A glass code disc, 31 mm across, 1 mm thick and with an 8 mm hole, has to run true on an encoder's stainless shaft. Its track lies at 12.5 mm radius, 0.15 mm from a fixed reticle. The shaft's seat is 5.02 mm, and a collar on it ends 1.55 mm ahead of the disc's front face; the axial place is set by measurement during assembly. The disc is then shifted under a camera until it is centred, and fixed. Ahead of the disc, the detector begins 10.5 mm from the axis. The unit runs at up to 4000 rpm and warms by 70 C. Yearly need is 20,000.

The hub must grip the shaft without a stop, since it is pressed on until the measured gap is right. It has a 5 mm H6 bore, 0.02 mm tight, over its whole 5 mm length. Aluminium outgrows stainless steel by about 5 × 6e-6 × 70 = 0.002 mm when warm, so the grip stays.

The disc is bonded to a flange 12 mm across and 1 mm thick. That clears the detector and leaves 0.55 mm to the shaft's collar for setting the gap. The glue has a ring from 8 to 12 mm, 63 mm². A neck of 7.6 mm stands in the disc's hole with 0.2 mm all round, which is the room for centring.

I turn it from 6061 bar, with bore and flange face cut in one chucking. A face 0.01 mm out of square across 12 mm would already move the track by 0.02 mm over its 25 mm diameter.

The part in CadQuery (millimetres):

```python
"""Disc hub. z = 0 is the face that the disc is bonded on; its neck leaves the disc room to be centred."""

import cadquery as cq

LEAD_IN = 0.4
HUB_BORE = 5
HUB_FLANGE_D = 12
HUB_FLANGE_T = 1
HUB_NECK_D = 7.6
HUB_NECK_L = 4


def revolved(*corners):
    """What is revolved about z, from its corners as (diameter, z)."""
    return (
        cq.Workplane("XZ")
        .polyline([(d / 2, z) for d, z in corners])
        .close()
        .revolve(360, (0, 0, 0), (0, 1, 0))
    )


hub = revolved(
    (HUB_BORE, -HUB_FLANGE_T),
    (HUB_FLANGE_D, -HUB_FLANGE_T),
    (HUB_FLANGE_D, 0),
    (HUB_NECK_D, 0),
    (HUB_NECK_D, HUB_NECK_L - LEAD_IN),
    (HUB_NECK_D - 2 * LEAD_IN, HUB_NECK_L),
    (HUB_BORE, HUB_NECK_L),
)

result = hub
```
